A fixed gear pin in a small servo is held at each end in a glass-filled nylon case. The nylon alone would creep under the pin, so each end needs a bearing piece between them.

- Pin: hardened steel, 2.0 mm, slid in by hand from the gear side, about 1.65 mm of it inside the piece, the last 0.2 bevelled.
- Moulded seat: 3.6 mm diameter, 1.6 deep, with a 0.3 lead-in.
- The nearest gear's end face turns 0.3 mm from the mouth of the seat. It must rub on this piece, never on the nylon, and keep 0.1 of end float.
- Side load up to 166 N at stall, from either side.
- Greased. Two per servo, 120,000 a year.

Between a 0.3 lead-in and the pin's 0.2 bevel, bare nylon would see 166 / (2 × 1.15) = 72 MPa under the pin. A bush in the 3.6 seat touches it over 1.0 mm, between lead-in and end chamfer. That brings it down to 166 / (3.6 × 1.0) = 46 MPa, and the bush's own bore takes the 72 easily in brass.

It is turned from C360 bar, which cuts cleanly and gives a good thrust face. The length is 1.8, so it stands 0.2 out of the seat; that leaves the gear its 0.1 of float and keeps it off the plastic.

Outside it measures 3.63, 0.03 over the seat, and is knurled to bite into the moulding. The inner end has a 0.3 chamfer to start the press. The bore is reamed to 2.02, so the pin slides in by hand, and its mouth is flared by 0.3 on the gear side, where the pin enters.

CAD program (CadQuery, mm):

```python
"""Pin bush. The pin enters at z = 0."""

import cadquery as cq

LEAD_IN = 0.3
BUSH_D = 3.6
BUSH_L = 1.8
BUSH_GRIP = 0.03
BUSH_BORE_D = 2.02

# Knurled outside to bite into its moulded seat; drawn smooth
part = (
    cq.Workplane("XY")
    .circle((BUSH_D + BUSH_GRIP) / 2)
    .extrude(BUSH_L)
    .faces(">Z")
    .edges()
    .chamfer(LEAD_IN)
)

# A bore with a lead-in
part = (
    part.faces(">Z")
    .workplane()
    .hole(BUSH_BORE_D)
    .faces("<Z")
    .edges(cq.selectors.RadiusNthSelector(0))
    .chamfer(LEAD_IN)
)

result = part
```
